- One of two upright plates that join a sprung drive unit to its suspension links.
- Datum: the top of the drive unit's seat plate, at the steering axis.
- Each cheek is welded on that plate, which reaches 105 mm ahead of the axis. The inner faces are 200 mm apart.
- Two 20 mm pins cross both cheeks, 70 mm ahead of the axis, 44 and 144 mm up.
- The links run outside, 15.6 mm from the cheeks' inner faces.
- Braking pulls 3.5 kN fore and aft at the floor, 456 mm below the datum. Each cheek then takes about 10.4 kN at the lower pin and 8.7 kN the other way at the upper one.
- The pins must stay parallel, or the links bind.
- 300 a year.

The pins are only 100 mm apart while the brake force acts far below them, so the pin loads are several times that force. Each cheek is cut by laser from 15 mm S355. That thickness leaves 0.6 mm to the links, and the lower pin presses on its hole with 35 MPa.

The plate is 98 mm long at its weld and tapers to 54 mm at the top, where only the upper pin's load is left. The worst section is through the lower hole: 8.7 kN x 100 mm gives about 60 MPa. The front edge stands 28 mm ahead of the pins, and the top is 28 mm above the upper one, with corners rounded 20 mm.

Welding would move holes that were already finished. Both are reamed to 20 mm afterwards, in a jig, so that each pin passes straight through the pair of cheeks and the links stay parallel.

The model, in OpenSCAD:

```openscad
// Seat cheek.
//
// Drawn flat in the truck's coordinates: x runs ahead, y is the height above the floor, and z runs through the plate.
// The brief's datum, the top of the seat plate at the steering axis, lies at x = 230, y = 456.

$fn = 96;

FACING = 1;  // comes off the slewing ring's two seats after welding
PIN_D = 20;
STEER_Y = 230;
CROWN_Z = 380;
CROWN_T = 20 - FACING;
RING_Z = CROWN_Z + CROWN_T;
RING_H = 32;
RING_STEP = 6;
SEAT_Z = RING_Z + RING_H + RING_STEP - FACING;
SEAT_T = 20;
SEAT_TOP = SEAT_Z + SEAT_T;
LINK_L = 120;
LINK_T = 15;
LINK_Z = [500, 600];
LUG_Y = 420;

pin = LUG_Y - LINK_L;
corner_r = 20;
eps = 0.01;

// The upper corners are rounded; the two on the seat plate stay sharp.
module outline() {
    foot = [[STEER_Y, SEAT_TOP], [pin + 28, SEAT_TOP]];
    head = [[pin + 28, LINK_Z[1] + 28], [pin - 26, LINK_Z[1] + 28]];
    hull() {
        offset(r = corner_r) offset(delta = -corner_r)
            polygon(concat(foot, head));
        polygon(concat(foot, [[pin, LINK_Z[0]]]));
    }
}

module holes(diameter, spots) {
    for (spot = spots)
        translate([spot[0], spot[1], -eps])
            cylinder(d = diameter, h = LINK_T + 2 * eps);
}

difference() {
    linear_extrude(LINK_T) outline();
    holes(PIN_D, [for (z = LINK_Z) [pin, z]]);
}
```
